When power fails, a robot's shoulder joint is held by a sprung plunger that drops into this wheel on the motor shaft, which may be turning at 4,800 rpm. Measured from the wheel's rear end (z = 0, positive towards the motor), a 5 mm wide tolerance ring sits on a 22 mm hub from z = 0 to 5 and needs a 23 mm bore round it to slip at 0.56 N m; the 2.5 mm plunger runs parallel to the shaft at 20 mm radius, its tip moving from z = 2 to z = 0, and it needs at least 2 ms to fall. The solenoid body, 7.5 mm across, ends at z = 2.2, a wall stands at z = 7.2, an encoder ring turns 0.3 mm behind the wheel, and the chamber is 52 mm in diameter; we need 400 a year in a dry, closed housing.

The plunger must find a gap at full speed, so the wheel should be mostly gap. Four spokes, 3 mm wide, block only about 16° of each 90° at the plunger's radius. The other 74° last 74 / 28,800 = 2.6 ms at 4,800 rpm.

The spokes end at 21.25 mm radius, the plunger's outer edge; more would only add inertia to the blow. They are 1.5 mm thick, which leaves 0.5 mm under the raised tip. A collar with a 1.5 mm wall runs the full 5 mm, so the tolerance ring is gripped over all but a 0.3 mm chamfer, and it stays inside the solenoid.

At slip the plunger pushes with 0.56 / 0.020 = 28 N. Where the 3 mm root fillet ends, 4.1 mm inward, the spoke sees 28 x 4.1 / 2.25 = 51 MPa. Stainless 303 carries that easily and cuts well. The wheel is turned complete, then the gaps are milled.

The catch itself is more than a spoke can spring back from. The 6 g wheel has an inertia of 1.2e-6 kg m², so at 4,800 rpm (503 rad/s) it brings 0.15 J of its own, which the tolerance ring can't take up; a spoke stays elastic only below 0.001 J. It yields at about 240 x 1.5 x 3² / 4 = 810 N mm, so it bends for good by 150 / 810 = 0.19 rad, or about 10°. Stainless 303 is ductile enough to bend that far without breaking, and the bent spoke still holds the joint, but repeated catches would crack it. So a new wheel is fitted after any catch at speed, that is, after any power cut or emergency stop while the joint moves; the program's heading says so for the service instructions. The encoder ring is glued to the hub behind the wheel and has to come off first, so it is renewed too. The new ring sits at another angle to the motor's rotor, so the drive must measure that angle afresh before the joint works again; otherwise the motor could push the wrong way. These spare wheels come on top of the 400 a year.

CAD program (CadQuery, mm):

```python
"""Large brake wheel. An open star: the plunger can fall over 74 of every 90 degrees, which last 2.6 ms at full speed.

Service: a catch at speed bends a spoke for good. After any power cut or emergency stop while the joint moves, fit a new wheel and a new encoder ring, and have the drive measure the ring's angle to the rotor before the joint works again.

Here z = 0 is the seam between the joint's two links: the wheel's rear end lies at z = -56.7, and +z points towards the motor."""

import math
import cadquery as cq

PILOT_CLEARANCE = 0.5
REAR_WALL_T = 5
WINDING_L = 2
SOLENOID_L = 5
WHEEL_T = 1.5
BRAKE_LEAD_ANGLE = 40
SPOKES, SPOKE_W, SPOKE_FILLET, PLUNGER_D, PLUNGER_STROKE = 4, 3, 3, 2.5, 2
CLUTCH_W = 5
CLUTCH_T = 0.5

# One size of joint module, and the stations along its axis.
d = 74
gear_l = 19
front_wall = 2
core_l = 18
chamber_d = 52  # the room for brake and encoders, inside the board's posts
shaft_d = 20
main_bearing = ("6704", 20, 27, 4)

r, shaft_r, chamber_r = d / 2, shaft_d / 2, chamber_d / 2
hub_r = shaft_r + 1
pin_r = round(main_bearing[2] / 2 + chamber_r) / 2
z_gear = -gear_l
z_motor = z_gear - front_wall
z_core = z_motor - PILOT_CLEARANCE - WINDING_L
z_core_end = z_core - core_l
z_wall = z_core_end - WINDING_L - 1
z_chamber = z_wall - REAR_WALL_T
z_magnet = z_chamber - (SOLENOID_L + PLUNGER_STROKE) - 0.5
z_clutch = z_magnet + 0.3
z_wheel = z_clutch + WHEEL_T

bore, rim, front = hub_r + CLUTCH_T, pin_r + PLUNGER_D / 2, z_clutch + CLUTCH_W
brake_wheel_outline = [
    (bore, front - 0.3),
    (bore + 0.3, front),
    (bore + WHEEL_T, front),
    (bore + WHEEL_T, z_wheel),
    (rim, z_wheel),
    (rim, z_clutch),
    (bore, z_clutch),
]

star = (
    cq.Workplane("XY", origin=(0, 0, z_clutch))
    .circle(hub_r + CLUTCH_T + WHEEL_T + 0.5)
    .extrude(CLUTCH_W)
    .polarArray(0, BRAKE_LEAD_ANGLE + 180 / SPOKES, 360, SPOKES)
    .box(r, SPOKE_W, CLUTCH_W, centered=(False, True, False))
    .edges("|Z")
    .filter(lambda e: math.hypot(e.Center().x, e.Center().y) < pin_r)
    .fillet(SPOKE_FILLET)
)

wheel = (
    cq.Workplane("XZ")
    .polyline(brake_wheel_outline)
    .close()
    .revolve(360, (0, 0, 0), (0, 1, 0))
    .intersect(star)
)

result = wheel
```
